Please design the housing for the main shaft's needle bearings in a medium-voltage circuit breaker. The 25 mm shaft is carried by four frame plates, each 4 mm thick with a 38 mm hole. Measured from the truck's centre, the bearings are centred at x ±146 and ±278. Each is a drawn cup, 32 mm outside and 20 mm long, which gets its roundness from its seat.

The plates' faces that point away from the bearings are at x ±130 and ±294. At ±294 a 32 mm plug closes the housing and reaches 4 mm in.

An inner bearing carries most: half the 3.4 kN push of the pole on either side, and half the opening spring's 1350 N, about 4.1 kN. As the shaft is continuous, that rises by about a quarter, so allow 5.2 kN. The shaft swings 41° for 10,000 operations, indoors. All four seats must line up. One design serves all places, so we need 6,000 a year.

A 4 mm plate can't hold a bearing 20 mm long, so each hole gets a boss, turned from mild-steel tube and welded in.

A spigot of 37.8 mm centres it in the 38 mm hole, and is 4 mm long to end flush with the plate. Behind it the body is 44 mm across, which leaves a 6 mm wall round the cup. The load is mild: 5200 N / (32 × 20 mm) = 8.1 MPa.

The boss is 26 mm long. The bearing fills the inner 20 mm, and the other 6 mm leave room for the plug's 4 mm.

Welding pulls four separate seats out of line over more than half a metre. The seat is therefore bored to 32 N6 only afterwards, in one line through the finished frame. A boss turned to that finished bore, 31.98 mm, would leave nothing to cut. The boss is therefore turned with a plain 30 mm bore, which leaves 1 mm a side, and the program shows it so, ready for welding; the bore's chamfers are cut after the boring. The bore has no shoulder, so the boring bar and the shaft can pass. Chamfers of 0.5 mm lead the cup in. The outside is powder-coated with the frame.

CAD program (OpenSCAD, mm):

```openscad
// Bearing boss, as turned for welding; its seat is bored to 32 N6 and chamfered afterwards, in line through the frame.
// z = 0 is the plate's face that points away from the bearing; z runs toward the bearing, which lies at 6 to 26.

$fn = 96;

BORE_STOCK = 1;  // a side, for the boring after welding
WALL = 4;
SEAT_D = 32;
BOSS_SPIGOT = 38;
BOSS_L = 26;

// Half the section (radius, z) of a round piece.
module turned(corners) {
    rotate_extrude()
        polygon(corners);
}

length = BOSS_L;

r = SEAT_D / 2 - BORE_STOCK;

turned([
    [r, 0],
    [BOSS_SPIGOT / 2 - 0.1, 0],
    [BOSS_SPIGOT / 2 - 0.1, WALL],
    [22, WALL],
    [22, length - 0.5],
    [21.5, length],
    [r, length]
]);
```
